- Holds one end of a cylinder's tie rod and also offers the thread for a mounting screw on the same axis.
- Datum: floor of the cap's recess, z = 0. The recess is 13 mm across and 28 mm deep; its mouth is the mounting face.
- From below, an M8 rod enters through a hole up to 8.9 mm wide and reaches z = 11.
- From above, an M8 screw needs at least 16 mm of depth. The flange it holds lies on the mounting face.
- The screw's clamping must not load the cap.
- Tightened to 4 N m from the mounting face; rod tension up to 3.9 kN.
- Aluminium under the nut; damp factory air.
- Yearly need: 160,000.

The nut fills the recess: 12.4 mm across and 28 mm long, flush with the mounting face. A flange then clamps against steel, and the screw's pull stays within the nut.

One M8 thread runs through, so rod and screw share it. The drive has to be internal, since the recess leaves no room for a spanner. I form a hexagon socket for an 8 mm key, 4.5 mm deep, with a funnel to 9.6 mm that guides the screw in. The screw still has 12.5 mm of thread above the rod.

Under the nut about 51 mm² bears on the cap, so 3.9 kN presses with 76 MPa. At 160,000 a year cold heading in C10C forms body and socket with little waste. Then the nut is pierced, tapped and zinc plated.

The part in CadQuery (millimetres):

```python
"""Collar nut. Tapped M8 through to its socket: the tie rod enters at z = 0, a mounting screw through the socket."""

import math

import cadquery as cq

RECESS_DEPTH = 28
TIE_D = 8
COLLAR_D = 12.4
COLLAR_L = RECESS_DEPTH  # flush, so that a mounting screw clamps its flange on the nut and spares the cap
COLLAR_EDGE = 0.2
THREAD_LEAD = 0.4  # at the mouth where the rod enters
SOCKET_AF = 8.1  # for an 8 mm hexagon key
SOCKET_DEPTH = 4.5
SOCKET_SINK_D, SOCKET_SINK_DEPTH = 9.6, 0.8  # the funnel at its mouth

nut = (
    cq.Workplane("XY")
    .circle(COLLAR_D / 2)
    .extrude(COLLAR_L)
    .faces("<Z or >Z")
    .edges()
    .chamfer(COLLAR_EDGE)
    .faces(">Z")
    .workplane()
    .hole(TIE_D)
    .faces("<Z")
    .edges(cq.selectors.RadiusNthSelector(0))
    .chamfer(THREAD_LEAD)
)

socket = (
    cq.Workplane("XY", origin=(0, 0, COLLAR_L))
    .polygon(6, SOCKET_AF / math.cos(math.pi / 6))
    .extrude(-SOCKET_DEPTH)
)

sink = (
    cq.Workplane("XZ")
    .polyline(
        [
            (0, COLLAR_L - SOCKET_SINK_DEPTH),
            (TIE_D / 2, COLLAR_L - SOCKET_SINK_DEPTH),
            (SOCKET_SINK_D / 2, COLLAR_L),
            (0, COLLAR_L),
        ]
    )
    .close()
    .revolve(360, (0, 0), (0, 1))
)

result = nut.cut(socket).cut(sink)
```
